- Carries a rover's electronics over its battery: 1.5 kg in all, with shocks of 3 g.
- Datum: the middle of the underside, x forward, y left.
- Rests on two rails at y = ±225, on the heads of M4 rivet nuts at x = ±80, which stand 0.8 above the rails.
- Units, each with two M4 threads in its base, spaced along x about (x, y): (-85, -150) by 100; (-26, -72) by 40; (75, -120) by 48; (-70, 150) by 120; (-105, -66) by 70; (90, 170) and (90, 95) by 80; (-90, 35) by 80.
- A circuit board about (75, -20), held at (±60, ±50) from there, 8 above the underside.
- Battery leads rise at (53.5, -193.5), (-25.5, -193.5) and (0, -150), each in a grommet for a 12 hole.
- Dry, inside a closed body; mass matters.
- 50 a year.

At 3 g the load, with the shelf's own 0.3 kg, is 53 N over a span of 450 mm, or 3 N m. Flat 1 mm sheet would carry that at about 120 MPa where its windows leave 146 mm of width, and would sag and rattle. Two lips 12 mm high along the edges bring it down to about 35 MPa and make that section some 75 times stiffer. So 1 mm of 5052 is enough.

The lips run from rail to rail, the way the sheet spans. They point up, so nothing under the sheet fouls the rails.

Windows are cut under the larger units and in the free spaces between them, and leave metal round every screw. Units are screwed from below, through clearance holes that forgive small errors. The board stands on four pressed-in standoffs, whose seats are drilled after laser cutting. Two folds finish the part, and no tool is needed for 50 a year.

The model, in CadQuery:

```python
"""Shelf, drawn at its height in the rover: the brief's datum lies at (0, 0, 353.8)."""

import cadquery as cq

SIDES = (1, -1)
QUARTERS = [(1, 1), (1, -1), (-1, 1), (-1, -1)]
CLEAR = {2: 2.4, 3: 3.4, 4: 4.5, 5: 5.5, 6: 6.6}  # clearance holes
RIVET_HEAD = (9, 0.8)
FRAME_Z = 320  # underside of the axle beams
BEAM_H = 33
TUBE_TOP = FRAME_Z + BEAM_H
RAIL_Y = 225
CELL = (160, 50, 118)
CELL_PITCH = 51
CELL_COUNT = 8
CELL_ROW_X = 81.5
TERMINAL_X = 56
FUSE_REACH = 28
GROMMET_HOLE = 12
TAPS_AT = (0, -150)
LUG = (6, 14, 2, 15, 22)
SHELF_HALF, SHELF_T, SHELF_LIP, SHELF_BOLT_X = (160, 237), 1, 12, 80
# the boxed units on the shelf: x, y, size, and the pitch of the unit's two tapped holes
SHELF_UNITS = {
    "battery manager": (-85, -150, (120, 64, 16), 100),
    "branch fuses": (-26, -72, (54, 76, 24), 40),
    "contactor": (75, -120, (64, 44, 50), 48),
    "solar charger": (-70, 150, (140, 90, 34), 120),
    "converter": (-105, -66, (90, 80, 30), 70),
    "wheel driver": (90, 170, (100, 62, 20), 80),
    "computer": (-90, 35, (100, 80, 26), 80),
}
SECOND_DRIVER_Y = 95
MOTION_HOLES = (60, 50)
MOTION_AT = (75, -20)
STANDOFF = (4.2, 8)

ROW_HALF = (CELL_COUNT - 1) * CELL_PITCH / 2 + CELL[1] / 2
SHELF_BASE = TUBE_TOP + RIVET_HEAD[1]
driver_x, _, driver_size, driver_screws = SHELF_UNITS["wheel driver"]
SHELF_PLACES = [*SHELF_UNITS.values(), (driver_x, SECOND_DRIVER_Y, driver_size, driver_screws)]
UNIT_HOLES = [(x + s * screws / 2, y) for x, y, size, screws in SHELF_PLACES for s in SIDES]
STANDOFF_HOLES = [(MOTION_AT[0] + sx * MOTION_HOLES[0], MOTION_AT[1] + sy * MOTION_HOLES[1]) for sx, sy in QUARTERS]
SHELF_BOLTS = [(sx * SHELF_BOLT_X, sy * RAIL_Y) for sx, sy in QUARTERS]
INNER_TERMINAL, POLE_Y = CELL_ROW_X - TERMINAL_X, CELL[1] / 2 - ROW_HALF
LEAD_HOLES = [
    (INNER_TERMINAL + FUSE_REACH, POLE_Y - LUG[3]),
    (-INNER_TERMINAL, POLE_Y - LUG[3]),
    TAPS_AT,
]  # over the two lugs, and for the cells' taps
SHELF_WINDOWS = [
    (74, 144, -212, -156),
    (-144, -44, -214, -190),
    (6, 34, 48, 212),
    (-32, -4, -20, 92),
    (114, 144, -144, -86),
    (14, 36, -170, -86),
    *[
        (x - screws / 2 + 12, x + screws / 2 - 12, y - size[1] / 2 + 8, y + size[1] / 2 - 8)
        for x, y, size, screws in SHELF_PLACES
        if screws >= 70
    ],
    (MOTION_AT[0] - 45, MOTION_AT[0] + 45, MOTION_AT[1] - 38, MOTION_AT[1] + 38),
]

base = cq.Workplane("XY", origin=(0, 0, SHELF_BASE))

# a sheet with both long sides folded up
inside = (
    base.workplane(offset=SHELF_T)
    .box(2 * (SHELF_HALF[0] - SHELF_T), 2 * SHELF_HALF[1], SHELF_LIP - SHELF_T, centered=(True, True, False))
    .edges("|Y and <Z")
    .fillet(SHELF_T)
)
shelf = (
    base.box(2 * SHELF_HALF[0], 2 * SHELF_HALF[1], SHELF_LIP, centered=(True, True, False))
    .edges("|Y and <Z")
    .fillet(2 * SHELF_T)
    .cut(inside)
)

for x0, x1, y0, y1 in SHELF_WINDOWS:
    window = (
        base.center((x0 + x1) / 2, (y0 + y1) / 2)
        .rect(x1 - x0, y1 - y0)
        .extrude(SHELF_T)
        .edges("|Z")
        .fillet(8)
    )
    shelf = shelf.cut(window)

for points, d in (
    (UNIT_HOLES + SHELF_BOLTS, CLEAR[4]),
    (STANDOFF_HOLES, STANDOFF[0]),
    (LEAD_HOLES, GROMMET_HOLE),
):
    shelf = shelf.cut(base.pushPoints(points).circle(d / 2).extrude(3))

result = shelf
```
